The tank of a spraying drone is refilled every few minutes by someone in wet gloves, and this cap closes it.

It fits a plastic neck. Measured from the neck's foot:

- outside diameter 120 mm, rim at z = 30, bore 110 mm;
- male thread, 3 mm pitch, from z = 13 to 28;
- a sponge ring, 117.2 mm outside, 107 mm inside and 3 mm thick, seals on the rim. It needs 1 mm of squeeze and must stay in the cap when that comes off;
- a push-in vent valve needs an 8 mm hole inside the neck's bore, through a wall of 3 mm.

About 4 N·m by hand must close it. The tank is vented, so the pressure stays under 0.05 bar. The cap meets pesticide, fertiliser and sun. Volume is 500 a year.

HDPE stands up to the chemicals, but plain HDPE turns brittle in the sun, so the grade must be a UV-stabilised one. The cap is injection moulded, but a moulded internal thread needs an unscrewing core, which 500 a year don't repay. So it is moulded on a plain core with a band of stock inside, and the thread and its relief are cut on a lathe.

The roof's inside is at z = 32. With the 3 mm seal on a rim at 30 mm that gives the 1 mm of squeeze. The seal's seat is 116.2 mm across, so the 117.2 mm ring grips in it, and the thread's crests keep it from dropping out.

The cap is 129 mm across, with a skirt of about 4 mm that reaches down to z = 2. For wet gloves, half of the lid is raised by 5 mm with a wavy edge, hollow underneath to keep the wall even, and the rim has four finger flutes. The vent's hole lies 43 mm off centre. The skirt's lower edge has a 30 mm notch.

The part in CadQuery (millimetres):

```python
"""Filler cap."""

import cadquery as cq

NECK_D = 120
NECK_H = 30
THREAD_FROM = 15
CAP_D = 129
CAP_H = 36
VENT_AT, VENT_D, CAP_NOTCH, CAP_NOTCH_ANGLE = (43, -5), 8, (30, 6), 268


def peg(at, r0, r1, z0, z1):
    """A drafted boss or hole: radius r0 at z0, r1 at z1."""
    foot = cq.Vector(at[0], at[1], z0)
    return cq.Solid.makeCone(r0, r1, z1 - z0, foot) if r0 != r1 else cq.Solid.makeCylinder(r0, z1 - z0, foot)


SEAL_T, SEAL_SQUEEZE = 3, 1  # 110 N, which 4 N m on the cap give
CAP_ROOF = NECK_H + SEAL_T - SEAL_SQUEEZE
THREAD_TO, SEAL_SEAT_R = CAP_ROOF - 1.2, 58.1


def cap_grip(wall=0):
    """The raised half of the lid, with a wavy edge for the fingers."""
    r = CAP_D / 2 - 12 - wall

    def outline(z, lean):
        edge = [
            (-r + lean, -6 + wall + lean),
            (-28, 7 + wall + lean),
            (0, -9 + wall + lean),
            (26, 5 + wall + lean),
            (r - lean, 6 + wall + lean),
        ]
        return (
            cq.Workplane("XY", origin=(0, 0, z))
            .spline(edge, parameters=[0, 1, 2, 3, 4])
            .threePointArc((0, r - lean), edge[0])
            .wire()
            .val()
        )

    return cq.Solid.makeLoft(
        [outline(CAP_ROOF - 0.5 + 1.5 * (not wall), 0), outline(CAP_ROOF + 8 - wall, 0.8)], True
    )


def cap_notch():
    """In the skirt's rim."""
    (width, high), low = CAP_NOTCH, CAP_ROOF + 6 - CAP_H
    x0, x1 = NECK_D / 2 - 6, CAP_D / 2 + 2
    return (
        cq.Workplane("XY", origin=((x0 + x1) / 2, 0, low - 1))
        .rect(x1 - x0, width + 1)
        .workplane(offset=high + 1)
        .rect(x1 - x0, width)
        .loft(ruled=True)
        .rotate((0, 0, 0), (0, 0, 1), CAP_NOTCH_ANGLE)
    )


def cap_moulding():
    """With a band of stock inside, in which the thread is cut."""
    top, low = CAP_ROOF + 3, CAP_ROOF + 3 - CAP_H + 3
    flute = peg((0, 0), 4, 5, low + 4, top + 1)
    flutes = (
        cq.Workplane("XY")
        .polarArray(CAP_D / 2 + 2.6, 15, 360, 4)
        .eachpoint(lambda loc: flute.moved(loc))
    )
    return (
        cq.Workplane(obj=peg((0, 0), CAP_D / 2, CAP_D / 2 - 0.6, low, top))
        .edges(">Z")
        .fillet(2)
        .union(cap_grip())
        .cut(flutes)  # finger flutes
        .cut(peg((0, 0), NECK_D / 2 + 0.5, NECK_D / 2 + 0.3, low - 1, THREAD_FROM))
        .cut(peg((0, 0), SEAL_SEAT_R + 0.2, SEAL_SEAT_R, THREAD_FROM, CAP_ROOF))
        .cut(cap_grip(2.5))
        .cut(peg(VENT_AT, VENT_D / 2, VENT_D / 2, NECK_H, top + 1))  # the vent's seat
        .cut(cap_notch())
    )


result = cap_moulding().cut(peg((0, 0), NECK_D / 2, NECK_D / 2, THREAD_FROM, THREAD_TO))
```
